We need the body of a fibre splice tray. Datum: centre of the floor's underside, x toward the closed end, z up. Housing length: 297.5 mm.

- Cover: slides on lengthwise and must not lift. It spans x = −133.5 to 148.5, underside at z = 9.2. Its flanges are 95 mm apart inside at their edges, z = 1.1, and open upward at 10°. Each has a 2.5 mm hole at x = −130, 3 mm up, to click into.
- Splice holders stuck down at (−11.5, 1) and (35.5, 1).
- Stud boss at (7.5, 11.5): 8.3 mm spigot, flared from below, flush, to 9 mm.
- Two buffer tubes of 2 to 3 mm at each corner, and 5.5 mm ribbon bundles at the −x end under 2.5 × 1 mm ties. Pulls reach 10 N.
- Coiled fibre, 30 mm radius or more, stays in uncovered, within finger reach at mid-length.

Damp, −20 to 70 °C; 20,000 a year.

Everything here can be folded from one blank of 0.8 mm aluminium 5052-H32. It takes 24 bends, too many for a press brake at 20,000 a year, so it gets a progressive die, then brushing and powder coat.

The side walls lean out 10°, parallel to the cover's flanges and 0.4 mm from them. At 96.3 mm wide they catch the 95 mm flange edges. Dimples 0.55 mm high click into the flange holes; a lower pair at x = 120 takes up play.

Lips 10.5 mm wide keep the coils down, with an end wall and a hook closing the oval. The lips are cut back to 4 mm over 70 mm for a finger.

Each corner steps in, so that two tubes pass side by side, each under its own 5 mm crimp tab. Two tongues carry sixteen 3.3 mm holes at 7 mm pitch, so that a tie straddles a bundle. The 8.4 mm boss hole is countersunk below, which keeps the underside flat. Tube pull is to be tested.

CAD program (CadQuery, mm):

```python
"""Base."""

from math import cos, radians, sin, tan
import cadquery as cq

T = 0.8
BEND_R = 1.2  # inside
CORNER_R, NOTCH_R = 1.5, 0.6
LEAN = 10  # of the base's walls and the cover's flanges: the dovetail that the cover slides on
SLIDE_GAP = 0.4  # a side between wall and flange; 0.28 when both are coated
LENGTH, HEIGHT = 297, 9.2
WALL_L, LIP_W = 267, 10.5
CUTBACK_L, CUTBACK_LIP, CUTBACK_R = 70, 4, 5
END_W, END_LIP, END_RELIEF = 50, 10, 6
END_DROOP = 5  # the lips of end wall and hook slope down, so that the cover's edge rides up them
HOOK_W, HOOK_IN, NOTCH_DEEP = 8, 15, 19
RELIEF_W, RELIEF_DEEP = 1.5, 1.2
TAB_W, TAB_STEP_X, TAB_STEP_Y = 5, 8, 5
TAB_R, TAB = 0.8, [(45, 0.8), (90, 5.5)]  # crimp tabs, open; pliers close them to 1.9, on buffer tubes of 2 to 3
TAB_IN, TAB_SKEW = 0.4, 8  # the tabs next to the walls stand askew, and lead the cover's flanges in by 0.7
TIE_HOLE_D, TIE_PITCH, TIE_HOLES = 3.3, 7, 4  # for ties 2.5 wide
TIE_ROWS = [(6, 13.5), (12, 17)]  # from the end; first hole from the centre line
DIMPLE_D, DIMPLE_R = 1.5, 0.8
CLICK_H = 0.55  # coated, this pair springs the flanges by 0.27 and clicks into their holes; the cover unclicks with about 25 N
GRIP_X, GRIP_H = 120, 0.35  # this pair takes up the play at the cover's plain end
STAGGER = 0.25  # the dimples of a pair ride up one after the other
BOSS_X, BOSS_Y = 7.5, 11.5
SPIGOT_HOLE = 8.4
FLARE = 0.3
COVER_L, COVER_W, COVER_H = LENGTH - HOOK_IN, 99, 9
CLICK_IN = 3.5
CLICK_DOWN = 3
BEND_OUT = BEND_R + T
RISE = HEIGHT - 2 * BEND_OUT
SKIRT_LEG = (COVER_H - BEND_OUT * (1 + sin(radians(LEAN)))) / cos(radians(LEAN))
WALL = [(90 - LEAN, RISE / cos(radians(LEAN))), (90 + LEAN, LIP_W - BEND_OUT)]
END = [(90, RISE), (90 + END_DROOP, END_LIP - BEND_OUT)]
SIDES = (1, -1)
SKIRT_Y = COVER_W / 2 - BEND_OUT
WIDTH = COVER_W - 2 * (SLIDE_GAP + T * (1 + sin(radians(LEAN)))) / cos(radians(LEAN))
WALL_Y = WIDTH / 2 - BEND_OUT - RISE * tan(radians(LEAN))
END_X = LENGTH / 2 - BEND_OUT
HOOK_X = HOOK_IN - END_X
TAB_X, TAB_Y = (LENGTH - TAB_W) / 2, WALL_Y - TAB_IN
TABS = [(TAB_X, TAB_Y - TAB_STEP_Y, 0), (TAB_X - TAB_STEP_X, TAB_Y, TAB_SKEW)]  # x, y, skew, from the end inward
COVER_X = (LENGTH - COVER_L) / 2
CLICK_X = COVER_X - COVER_L / 2 + CLICK_IN
DIMPLES = [(x + side * STAGGER, side, h) for x, h in ((CLICK_X, CLICK_H), (GRIP_X, GRIP_H)) for side in SIDES]
DIMPLE_UP = (SKIRT_Y - WALL_Y) * sin(radians(LEAN)) + (RISE + T) * cos(radians(LEAN)) - SKIRT_LEG + CLICK_DOWN  # along the wall
TIE_HOLES_AT = [(x - LENGTH / 2, side * (y + i * TIE_PITCH)) for x, y in TIE_ROWS for i in range(TIE_HOLES) for side in SIDES]


def flange(width, bends, corner=CORNER_R, radius=BEND_R):
    """Sheet that starts at the origin along +x and bends up."""
    # x, z and heading along the outside: start, then middle and end of each arc, and end of its straight
    x, z, way = 0, 0, 0
    stations = [(x, z, way)]
    r = radius + T
    for angle, straight in bends:
        centre_x, centre_z = x - r * sin(way), z + r * cos(way)
        middle, way = way + radians(angle / 2), way + radians(angle)
        stations.append((centre_x + r * sin(middle), centre_z - r * cos(middle), middle))
        x, z = centre_x + r * sin(way), centre_z - r * cos(way)
        stations.append((x, z, way))
        x, z = x + straight * cos(way), z + straight * sin(way)
        stations.append((x, z, way))
    outside = [(u, v) for u, v, _ in stations]
    inside = [(u - T * sin(a), v + T * cos(a)) for u, v, a in stations]

    profile = cq.Workplane("XZ").moveTo(*outside[0])
    for i in range(0, 3 * len(bends), 3):
        profile = profile.threePointArc(outside[i + 1], outside[i + 2]).lineTo(*outside[i + 3])
    profile = profile.lineTo(*inside[-1])
    for i in reversed(range(0, 3 * len(bends), 3)):
        profile = profile.lineTo(*inside[i + 2]).threePointArc(inside[i + 1], inside[i])
    sheet = profile.close().extrude(width / 2, both=True)

    tip = ((outside[-1][0] + inside[-1][0]) / 2, 0, (outside[-1][1] + inside[-1][1]) / 2)
    return sheet.faces(cq.selectors.NearestToPointSelector(tip)).edges("not |Y").fillet(corner)


def stepped_corner():
    """(x, y, radius) round one corner of the floor, from its end to the wall."""
    points = []
    for (x, y, skew), next_x in zip(TABS, (TABS[1][0] + TAB_W / 2, WALL_L / 2)):
        slope = TAB_W / 2 * tan(radians(skew))
        points += [(x + TAB_W / 2, y - slope, 0), (x - TAB_W / 2, y + slope, 0)]
        points += [(x - TAB_W / 2, y - RELIEF_DEEP, NOTCH_R), (next_x, y - RELIEF_DEEP, NOTCH_R)]
    return points


def on_flange(x, y, lean, along):
    """On the outside of a flange whose bend begins at y, with z outward."""
    side = 1 if y > 0 else -1
    return cq.Location((x, y, BEND_OUT), (-side * lean, 0, 0)) * cq.Location((0, side * BEND_OUT, along), (-side * 90, 0, 0))


def dimple(height):
    cone = cq.Solid.makeCone(DIMPLE_D / 2 + height, DIMPLE_D / 2, height)
    return cq.Workplane(obj=cone).faces(">Z").edges().fillet(DIMPLE_R).val()


# floor, with stepped corners and a relief beside each flange
quarter = [(0, 0), (LENGTH / 2, 0), *[(x, y) for x, y, _ in stepped_corner()], (WALL_L / 2, WALL_Y), (0, WALL_Y)]
floor = cq.Workplane("XY").polyline(quarter).close().extrude(T)
for x, y, radius in stepped_corner():
    if radius:
        floor = floor.edges(cq.selectors.NearestToPointSelector((x, y, T / 2))).fillet(radius)
floor = floor.mirror("XZ", union=True).mirror("YZ", union=True)
for end, bend_x, width, deep in ((LENGTH / 2, END_X, END_W, END_RELIEF), (-LENGTH / 2, HOOK_X, HOOK_W, NOTCH_DEEP)):
    at_end = cq.Workplane("XY", origin=(end, 0, 0))
    reliefs = at_end.rarray(1, width + RELIEF_W, 1, 2).rect(2 * deep, RELIEF_W).extrude(T).edges("|Z").fillet(NOTCH_R)
    floor = floor.cut(at_end.rect(2 * abs(end - bend_x), width).extrude(T)).cut(reliefs)
floor = (
    floor.edges("|Z and (>X or <X)")
    .filter(lambda e: abs(e.Center().y) < END_W / 2 + 2 * RELIEF_W)
    .fillet(CORNER_R)
)
floor = floor.cut(cq.Workplane("XY").pushPoints(TIE_HOLES_AT).circle(TIE_HOLE_D / 2).extrude(T))

# walls with their lips, crimp tabs, end wall and hook
base = floor
wall, end_wall, hook = flange(WALL_L, WALL), flange(END_W, END), flange(HOOK_W, END)
for side in SIDES:
    base = base.union(wall.rotate((0, 0, 0), (0, 0, 1), side * 90).translate((0, side * WALL_Y, 0)))
for x, y, skew in TABS:
    tab = flange(TAB_W / cos(radians(skew)), TAB, radius=TAB_R)
    tab = tab.rotate((0, 0, 0), (0, 0, 1), 90 - skew).translate((x, y, 0))
    base = base.union(tab.mirror("XZ", union=True).mirror("YZ", union=True))
base = base.union(end_wall.translate((END_X, 0, 0)))
base = base.union(hook.rotate((0, 0, 0), (0, 0, 1), 180).translate((HOOK_X, 0, 0)))

# dimples, pressed out of the walls
for x, side, h in DIMPLES:
    place, bump = on_flange(x, side * WALL_Y, LEAN, DIMPLE_UP), dimple(h)
    base = base.union(cq.Workplane(obj=bump.moved(place)))
    base = base.cut(cq.Workplane(obj=bump.moved(place * cq.Location((0, 0, -T)))))

# the lips are cut back beside the holders
base = base.cut(cq.Workplane("XY", origin=(BOSS_X, 0, HEIGHT)).box(CUTBACK_L, WIDTH - 2 * CUTBACK_LIP, 3 * T))
for corner_y, radius in ((WIDTH / 2 - LIP_W, CUTBACK_R), (WIDTH / 2 - CUTBACK_LIP, NOTCH_R)):
    base = (
        base.edges("|Z")
        .filter(lambda e: abs(abs(e.Center().y) - corner_y) < 0.01 and abs(e.Center().x - BOSS_X) < CUTBACK_L / 2 + 0.01)
        .fillet(radius)
    )

# seat of the boss, countersunk from below
base = (
    base.faces("<Z")
    .workplane(origin=(BOSS_X, BOSS_Y, 0))
    .cskHole(SPIGOT_HOLE, SPIGOT_HOLE + 2 * FLARE, 90)
)

result = base
```
